The moving half of an electric leg: it links the piston on the ball nut to the upper joint eye and slides through a greased bush and a wiper.

- Bush and wiper are for a 50 mm shaft.
- From the piston's seat to the eye's shoulder is 457 mm.
- Piston: M48 × 1.5 internal thread, 20 mm deep. The nut's 40 mm body stands 22 mm into the rod.
- Eye: a 30 mm shank, first 11 mm of 39.5 mm groove, then M42 × 1.5. It must be locked against turning by screws that bear in the groove.
- A plastic sleeve of 39.6 mm on the screw's end runs inside the rod.
- Air inside must escape just above the piston.
- Load: 8.3 kN, push or pull. The rod may twist in the bush.
- 18 a year, indoor use.

The sleeve needs a 40 mm bore and the bush a 50 mm outside, so the rod is a tube with 5 mm walls. Two-inch C45 tube leaves 0.4 mm a side for turning and grinding. Hard chrome gives the bush and wiper a surface that lasts.

The lower end has an M48 × 1.5 thread with a 4 mm relief behind it, and is opened to 40.5 mm for 26 mm to clear the nut. The relief is the weakest section. Between 45.6 and 40.5 mm, less a 3 mm vent drilled through both walls, 330 mm² remain, and 8.3 kN gives 25 MPa. The vent lies there because that is 2 mm above the piston.

The upper end has a plain 42.2 mm mouth, 10 mm deep, which guides the eye before its thread bites. Two opposite M4 holes, 5.5 mm from the end, take the locking screws, so their marks fall in the groove and not on the thread.

The part in CadQuery (millimetres):

```python
"""Rod."""

import cadquery as cq

BREAK = 0.5  # edge break and lead-in
LEAD_IN = 1
FINE = 1.5  # pitch of the large fine threads
RELIEF = 4  # width of their reliefs
EYE_THREAD = 42
EYE_SHANK = 30
EYE_MOUTH, EYE_MOUTH_DEPTH, EYE_LOCK = 42.2, 10, 5.5  # the bore that takes it, and where the set screw bears
NUT_D = 40
NUT_BODY = 46
PISTON_STEP = 24
ROD_D, ROD_BORE, ROD_LENGTH, ROD_THREAD, ROD_THREAD_LENGTH = 50, 40, 457, 48, 20
NUT_RELIEF = NUT_BODY - PISTON_STEP + RELIEF


def half_section(*corners):
    """The half section of a turned piece from its corners (diameter, height[, chamfer])."""
    at = [cq.Vector(c[0] / 2, c[1]) for c in corners]
    points = []
    for k, corner in enumerate(corners):
        neighbours = (at[k - 1], at[(k + 1) % len(at)])
        points += [at[k] + (n - at[k]).normalized() * corner[2] for n in neighbours] if len(corner) > 2 else [at[k]]
    return cq.Workplane("XZ").polyline(points).close()


def rod_blank():
    root, mouth, thread_end = ROD_THREAD - 1.6 * FINE, ROD_LENGTH - EYE_MOUTH_DEPTH, ROD_LENGTH - EYE_SHANK - 1
    section = half_section((NUT_D + 0.5, 0, BREAK), (ROD_THREAD, 0, LEAD_IN), (ROD_THREAD, ROD_THREAD_LENGTH), (root, ROD_THREAD_LENGTH), (root, ROD_THREAD_LENGTH + RELIEF),
                           (ROD_D, ROD_THREAD_LENGTH + RELIEF), (ROD_D, ROD_LENGTH, LEAD_IN), (EYE_MOUTH, ROD_LENGTH, BREAK), (EYE_MOUTH, mouth), (EYE_THREAD, mouth),
                           (EYE_THREAD, thread_end), (EYE_THREAD + 0.5, thread_end), (EYE_THREAD + 0.5, thread_end - RELIEF), (ROD_BORE, thread_end - RELIEF),
                           (ROD_BORE, NUT_RELIEF + LEAD_IN), (NUT_D + 0.5, NUT_RELIEF))
    return section.revolve(360, (0, 0, 0), (0, 1, 0))


def cross_hole(diameter, height):
    return cq.Workplane("YZ").center(0, height).circle(diameter / 2).extrude(ROD_D, both=True)


result = (
    rod_blank()
    .cut(cross_hole(4, ROD_LENGTH - EYE_LOCK))
    .cut(cross_hole(3, ROD_THREAD_LENGTH + RELIEF / 2))  # vents the bore just above the piston
)
```
